A machine head hangs on the front face of a steel bridge tube, and this piece joins the two. From its centre, the tube has M5 threads at ±30 mm across and ±22 mm up, and 5.05 mm dowel holes at ±30 mm on the centre line. The head is an upright plate, 16 mm thick, whose rear edge reaches from −33 to +21 mm in height, ends 10 mm from the tube, and has M6 threads on its middle at heights of −22 and +10 mm. The nozzle pushes the head upward with 39 N, 196 mm in front of the tube and 50 mm to the side of the plate's middle. After service it must return to the same place on the tube within 0.05 mm. Yearly need: 200.

The load is small, but the joint must not shift. At the plate's edge, 39 N × 186 mm makes 7.3 N m. The lower M6 screw holds this against the plate's top edge, 43 mm away, with about 170 N.

The push also acts 50 mm to the side and tries to turn the plate by 2 N m. A groove 16.1 mm wide and 2 mm deep takes the plate's edge and lines it up, but with 0.1 mm of play it would hold only after the plate has slipped. So the two M6 screws must resist that by friction. Tightened to 6 N m, each clamps with about 5 kN; at a friction of 0.15 and 32 mm apart, they hold 24 N m.

I mill the flange from 6061 plate, 80 × 66 × 12 mm. With the groove, 10 mm remain between plate and tube. The M6 heads sink into 6.5 mm counterbores on the tube's side, which leaves 3.5 mm under them and a flat back. Two dowels, pressed into 4.98 mm holes, enter the tube's dowel holes and set the place. At 5 mm in 5.05 mm holes they have 0.05 mm of play, all that the return allows. So the flange must sit down on both dowels each time before its bolts are tightened, which also keeps it from turning. The four bolt holes are 5.5 mm, so the bolts don't fight the dowels.

The model, in FreeCAD:

```python
"""Head flange, lying on its back: the tube's face is z = 0, and y points up on the machine."""

import FreeCAD as App
import Part
from FreeCAD import Vector

CLEAR = {3: 3.4, 4: 4.5, 5: 5.5, 6: 6.6, 8: 9, 10: 11}  # ISO 273 clearance holes
PLATE_T = 16
HEAD_FLANGE = (80, 12, 66)
HEAD_GROOVE = 2
HEAD_GROOVE_W = PLATE_T + 0.1
HEAD_BOLTS, ROOT_BOLTS = (30, 22), (-22, 10)


def both(size):
    return (-size, size)


def grid(xs, ys):
    """Every point that the listed x and y values give."""
    return [Vector(x, y, 0) for x in xs for y in ys]


def holes(shape, points, d, depth):
    """Holes that start at the points."""
    for p in points:
        shape = shape.cut(Part.makeCylinder(d / 2, depth, p))
    return shape


w, t, h = HEAD_FLANGE
flange = Part.makeBox(w, h, t, Vector(-w / 2, -h / 2, 0))
flange = flange.makeFillet(4, [e for e in flange.Edges if e.BoundBox.ZLength > t / 2])
flange = flange.cut(Part.makeBox(HEAD_GROOVE_W, h, HEAD_GROOVE,
                                 Vector(-HEAD_GROOVE_W / 2, -h / 2, t - HEAD_GROOVE)))
flange = holes(flange, grid(both(HEAD_BOLTS[0]), both(HEAD_BOLTS[1])), CLEAR[5], t)
flange = holes(flange, grid([0], ROOT_BOLTS), CLEAR[6], t)
flange = holes(flange, grid([0], ROOT_BOLTS), 11, 6.5)
flange = holes(flange, grid(both(HEAD_BOLTS[0]), [0]), 4.98, t)

result = flange
Part.show(result)
```
